- Upright conductor for one phase of a 480 V switchboard. It takes 400 A from the main breaker, feeds the breaker rows and passes power on at the rear.
- Without a heating test, copper may carry 1.55 A/mm² and aluminium 1.16. Cost matters.
- Datum: the floor and the bar's centreline.
- Five insulating supports at 539.75, 762, 1,174.75, 1,555.75 and 1,936.75 mm. Each has a notch, 50.8 mm wide at its mouth and 50.5 at its floor, and a central M6 thread behind the bar.
- Straps are screwed on from the front, each with two M6 screws at ±9.5 mm. They may land at any 31.75 mm step from 523.9 to 1,984.4 mm, except at the rear connector's bolts and where a strap's foot would meet the head of a support's screw, 10 mm wide and 6 high.
- Rear connector: two M10 bolts on the centreline, at 1,476.4 and 1,508.1 mm.
- A 25 kA fault, 54 kA at its first peak, pushes the bar sideways with 5.7 kN/m.
- 1,000 a year.

Current sets the section, and the weakest place is a pair of strap holes. A 50 x 10 bar keeps (50 - 12) x 10 = 380 mm² there, and 400 / 380 = 1.05 A/mm², inside aluminium's 1.16. Copper of the same width would need 7 mm and weigh 2.3 times as much, at a higher price per kilogram. I choose 6101-T6, tinned so that the joints stay conductive.

The 50 mm width leaves 0.3 to 0.4 mm on each side in the supports' notches, which take the fault force. Over the longest span, 413 mm, 5.7 N/mm gives 5.7 x 413² / 8 = 122,000 N mm. On 3,700 mm³ at the holes that is 33 MPa.

Stock bar is sawn to 1,492 mm, drilled and tapped. Pairs of M6 threads lie at every step except the two that the connector takes, 90 in all, so a strap fits at any of these heights where its foot clears the supports' screw heads. A breaker row's foot reaches 15.2 mm below its screws, and a head's edge lies 10.9 mm below the next threads, so the five steps just above the supports are barred to it. The full 10 mm is threaded, and no nut is needed behind. Five 7 mm holes take the supports' screws, two of 11 mm the connector's bolts.

The part in FreeCAD (millimetres):

```python
"""Phase bar A, about its middle, which is 1,254.1 mm above the floor. Y points up, and the back lies on z = 0."""

import FreeCAD as App
import Part
from FreeCAD import Vector

STEP = 31.75  # the 1.25 in grid of rails, bars and plates
TAP, CLEAR = 6, 7
CLEAR_10 = 11
BAR_W = 50
BAR_T = 10
PHASE_PITCH = 101.6
BUS_Z = (16 * STEP, 63 * STEP)
STRAP_HOLE_X = (92.1, 111.1)  # the inner one 3.625 in from phase B
SUPPORT_Z = [k * STEP for k in (17, 24, 37, 49, 61)]
JOINT_Z = 47 * STEP


def grid(low, high):
    """Heights of the fixing holes between two levels."""
    return [(k + 0.5) * STEP for k in range(round(low / STEP), round(high / STEP))]


SIDES = (-1, 1)


def flat(size, t, holes=()):
    """A flat rectangle on z = 0 with sets of holes."""
    width, length = size
    sheet = Part.makeBox(width, length, t, Vector(-width / 2, -length / 2, 0))
    drills = [Part.makeCylinder(d / 2, 3 * t, Vector(x, y, -t)) for spots, d in holes for x, y in spots]
    return sheet.cut(drills)


joint_heights = [JOINT_Z + s * STEP / 2 for s in SIDES]

middle = sum(BUS_Z) / 2
columns = [x - PHASE_PITCH for x in STRAP_HOLE_X]
pilots = [(x, z - middle) for x in columns for z in grid(*BUS_Z) if z not in joint_heights]

result = flat((BAR_W, BUS_Z[1] - BUS_Z[0]), BAR_T,
              [(pilots, TAP), ([(0, z - middle) for z in SUPPORT_Z], CLEAR), ([(0, z - middle) for z in joint_heights], CLEAR_10)])
Part.show(result)
```
